- An intermediate double gear in a greased gearbox. It uses the output shaft as its axle but turns freely on it: 800 rpm on a shaft that does 200.
- Datum: shaft axis z; z = 0 is the plane of the motor's axis.
- Shaft: acetal, 5.4 mm.
- Driven at 4 to 1 by an acetal pinion of 9 teeth, module 0.5, shifted 0.6 module, 11.25 mm away, free between z -1.7 and 3.
- Drives an acetal wheel of 27 teeth at 1.5 to 1, on that same second axis, z 3.15 to 4.85. Torque at stall: 28 N mm, gear losses aside.
- Stops: a boss of 3.75 mm radius at z -1.15, and the output gear at z 5.45.
- The housing's front wall stands 9.9 mm from the axis.
- A crown gear's teeth pass at z -1.75, from 4.05 mm outward.

Shaft and both mating gears are acetal, so this one is nylon: unlike plastics rub with less wear. The bore is 5.6 mm, 0.2 mm over the shaft, so that the gear runs freely. Nylon's swelling in damp takes none of this play: nothing confines the gear, so its bore widens as it grows.

The ratios call for 36 and 18 teeth. The wheel is 2 mm wide, centred on z = 0, and shifted by -0.6 module to match its driver. Its tips reach 9.4 mm and clear the front wall by 0.5 mm. The 18-tooth pinion ends at z 5.3. Each end has 0.15 mm of play.

The mould's gate leaves a stub on the wheel's back, where a boss and the crown's teeth lie close. I sink it in a well 2 mm wide and 0.5 mm deep at a radius of 5.4 mm, outside the thrust face, so that it rubs on neither.

CAD program (CadQuery, mm):

```python
"""First gear. It turns loose on the output shaft."""

import math
import cadquery as cq

RUN_PLAY = 0.2
END_PLAY = 0.15
LEAD_IN = 0.3
MODULE, PRESSURE, BACKLASH = 0.5, 20, 0.1
FIRST_WHEEL, FIRST_PINION = (36, -0.6, 1.35, 1.1), (18, 0, 1, 1.25)
FIRST_W = 2
OUTPUT_Z = 5.45
FIRST_GATE_R = 5.4
GATE_WELL_D = 2
GATE_WELL_H = 0.5
SHAFT_D = 5.4
SHAFT_BORE = SHAFT_D + RUN_PLAY


def polar(radius, radians):
    return radius * math.cos(radians), radius * math.sin(radians)


def spur(teeth, shift, addendum, dedendum):
    """Involute teeth, one of them on +x."""
    pitch, alpha = MODULE * teeth / 2, math.radians(PRESSURE)
    base, root = pitch * math.cos(alpha), pitch - MODULE * (dedendum - shift)
    tip = pitch + MODULE * (shift + addendum)
    thick = MODULE * (math.pi / 2 + 2 * shift * math.tan(alpha)) - BACKLASH / 2

    def half(r):
        angle = math.acos(min(base / r, 1))
        return thick / (2 * pitch) + math.tan(alpha) - alpha - math.tan(angle) + angle

    step = 2 * math.pi / teeth
    radii = [base + (tip - base) * k / 4 for k in range(5)]
    outline = cq.Workplane("XY").moveTo(*polar(root, -half(base)))
    for k in range(teeth):
        turn = k * step
        rise = [polar(r, turn - half(r)) for r in radii]
        fall = [polar(r, turn + half(r)) for r in reversed(radii)]
        outline = (
            outline.lineTo(*rise[0])
            .spline(rise[1:], includeCurrent=True)
            .threePointArc(polar(tip, turn), fall[0])
            .spline(fall[1:], includeCurrent=True)
            .lineTo(*polar(root, turn + half(base)))
            .threePointArc(polar(root, turn + step / 2), polar(root, turn + step - half(base)))
        )
    return outline.close()


gate_well = (
    cq.Workplane("XY", origin=(FIRST_GATE_R, 0, -FIRST_W / 2))
    .circle(GATE_WELL_D / 2)
    .extrude(GATE_WELL_H)
)

result = (
    spur(*FIRST_WHEEL)
    .extrude(FIRST_W / 2, both=True)
    .union(spur(*FIRST_PINION).extrude(OUTPUT_Z - END_PLAY))
    .faces(">Z")
    .workplane(origin=(0, 0, 0))
    .hole(SHAFT_BORE)
    .faces(">Z")
    .edges(cq.selectors.RadiusNthSelector(0))
    .chamfer(LEAD_IN)
    .cut(gate_well)
)
```
